Needed: 800 plain bushes a year for the propeller shafts of a small boat, one type for both ends of the shaft.

The shaft is ground stainless steel, 3.96 mm. It turns at 5,500 rpm under load and up to 7,500 rpm free, in both directions, in waterproof grease. Each seat is reamed to 6.5 mm and is at least 10 mm deep.

At the after end, the bush also takes the propeller's forward thrust, up to 24 N, from a brass washer with a 4.3 mm hole and 9 mm outside diameter. At the forward end, the seat opens into an 11 mm pocket, where a lip seal begins 1.5 mm beyond the seat's face. The bush must not touch it.

Lake water can reach the after bush. A worn one has to be replaceable.

Speed and load are modest: at 7,500 rpm the shaft's surface moves at 1.6 m/s. Phosphor bronze runs well on stainless steel in grease and stands water, so a plain turned bush will do.

The bore is 4.00 mm, which gives 0.04 mm of clearance on the shaft. The body is 6.46 mm, a slip fit in the 6.5 mm seat, and is held by retaining compound. A press fit would close the bore. Whether a worn bush can be pulled out by its flange is to be tested. The body is 9 mm long, so it never reaches the bottom of the seat.

A flange 10 mm across and 1 mm thick carries the thrust. The washer bears on about 48 mm², so 24 N gives 0.5 MPa. In the forward pocket the flange clears the 11 mm wall and stays 0.5 mm from the seal.

Body and bore are cut in one chucking to keep them concentric, and the thrust face follows. Both ends of the bore have a 0.2 mm lead-in for the shaft.

The model, in CadQuery:

```python
"""Shaft bush."""

import cadquery as cq

BUSH_D, BUSH_L, BUSH_BORE, BUSH_FLANGE_D, BUSH_FLANGE_T = 6.46, 9, 4, 10, 1  # a slip fit, held by retaining compound
LEAD_IN = 0.2
profile = [(BUSH_BORE, LEAD_IN - BUSH_FLANGE_T), (BUSH_BORE + 2 * LEAD_IN, -BUSH_FLANGE_T), (BUSH_FLANGE_D, -BUSH_FLANGE_T), (BUSH_FLANGE_D, 0), (BUSH_D, 0),
           (BUSH_D, BUSH_L - 0.4), (BUSH_D - 0.6, BUSH_L), (BUSH_BORE + 2 * LEAD_IN, BUSH_L), (BUSH_BORE, BUSH_L - LEAD_IN)]

result = (
    cq.Workplane("XZ")
    .polyline([(d / 2, z) for d, z in profile])
    .close()
    .revolve(360, (0, 0), (0, 1))
)
```
